Needed: a gear wheel for the third of four reduction stages in a compact servo, 1,500 a year. Heights are from the shoulder on its spindle.
- Spindle: a stub with 11 involute teeth, module 0.4, 20°, shift +0.4, cropped to 4.7 mm across and 2.5 mm long. The full teeth behind, 5.52 mm across, form the shoulder. The spindle is 16MnCr5, still soft when the two are joined, and is hardened afterwards.
- Driving pinion: 10 teeth, module 0.4, 20°, shift +0.4, hardened, at 10 mm centres. Step 4 to 1.
- Torque to pass on: 1 N m at stall, in both directions; 312 rpm.
- A shaft 7.2 mm across turns 12 mm from the spindle's axis.
- Other wheels turn 0.3 mm behind the shoulder and 2.8 mm in front of it.
- Greased, closed housing.

Forty teeth give the step of 4, and a shift of −0.4 balances the pinion's. The outside is then 16.48 mm and passes the neighbouring shaft by 0.16 mm. The face is 2.5 mm, the stub's full length, which leaves 0.3 mm to the wheels on either side.

A plain press fit on so small a stub would have to carry 1 N m by friction. The bore is broached to the stub's own tooth form instead. It grips the tips by 0.025 mm for centring, while the flanks carry the torque: about 450 N over 11 flanks, each 0.28 mm high and about 2.1 mm long, or near 70 MPa. A countersink 4.9 mm wide leads it on, and a laser weld at the stub's end holds it.

The wheel is 16MnCr5 like the spindle, so both weld and case-harden as one. The teeth are not ground afterwards; they are hobbed 0.025 mm thin to leave backlash after they grow in hardening.

The model, in CadQuery:

```python
"""Third wheel."""

import math
import cadquery as cq

MODULE = {1: 0.3, 2: 0.3, 3: 0.4, 4: 0.4}
PINION_TEETH = {1: 12, 2: 10, 3: 10, 4: 11}
WHEEL_TEETH = {1: 44, 2: 54, 3: 40, 4: 49}
WHEEL_B = {1: 1.3, 2: 1.5, 3: 2.5, 4: 5}
PRESSURE_ANGLE, SHIFT = 20, 0.4  # pinions are shifted out, wheels in
BACKLASH = {1: 0.03, 2: 0.03, 3: 0.025, 4: 0.025}  # taken off the wheels' teeth, which stay as hardened
STUB_D, STUB_GRIP, STUB_PLAY = {1: 3.3, 2: 4.3, 3: 4.7}, 0.025, 0.02
STUB_MOUTH = 0.2  # by which the wheel's countersink is wider than the stub


def polar(radius, degrees):
    return radius * math.cos(math.radians(degrees)), radius * math.sin(math.radians(degrees))


def gear_outline(module, teeth, shift, thinned=0.0, across=None):
    """Involute teeth with root fillets, one on +X; across shortens them to that diameter."""
    alpha, pitch_r = math.radians(PRESSURE_ANGLE), module * teeth / 2
    base_r, root_r = pitch_r * math.cos(alpha), pitch_r - module * (1.25 - shift)
    tip_r = across / 2 if across else pitch_r + module * (1 + shift)
    fillet_r = 0.38 * module
    foot_r = max(base_r, root_r + fillet_r)
    flank_r = (foot_r + tip_r) / 2

    def half(r):
        roll = math.acos(min(1, base_r / r))
        thick = (math.pi / 2 + 2 * shift * math.tan(alpha)) / teeth - thinned / (2 * pitch_r)
        return math.degrees(thick + math.tan(alpha) - alpha - math.tan(roll) + roll)

    gap = 180 / teeth
    outline = cq.Workplane("XY").moveTo(*polar(foot_r, -half(foot_r)))
    for k in range(teeth):
        mid = 2 * gap * k
        outline = (
            outline
            .threePointArc(polar(flank_r, mid - half(flank_r)), polar(tip_r, mid - half(tip_r)))
            .threePointArc(polar(tip_r, mid), polar(tip_r, mid + half(tip_r)))
            .threePointArc(polar(flank_r, mid + half(flank_r)), polar(foot_r, mid + half(foot_r)))
            .threePointArc(polar(root_r, mid + gap), polar(foot_r, mid + 2 * gap - half(foot_r)))
        )
    return outline.close()


def pinion_outline(stage, across=None, play=0.0):
    return gear_outline(MODULE[stage], PINION_TEETH[stage], SHIFT + play / MODULE[stage], across=across)


def wheel_outline(stage):
    return gear_outline(MODULE[stage], WHEEL_TEETH[stage], -SHIFT, BACKLASH[stage])


def wheel_bore(stage):
    """The toothed hole by which a wheel grips the next pinion."""
    return pinion_outline(stage + 1, STUB_D[stage] - STUB_GRIP, STUB_PLAY)


stage = 3

mouth = (STUB_D[stage] + STUB_MOUTH) / 2
wheel = (
    wheel_outline(stage).extrude(WHEEL_B[stage])
    .cut(wheel_bore(stage).extrude(WHEEL_B[stage]))
    .cut(cq.Workplane(obj=cq.Solid.makeCone(mouth, 0, mouth)))
)

result = wheel
```
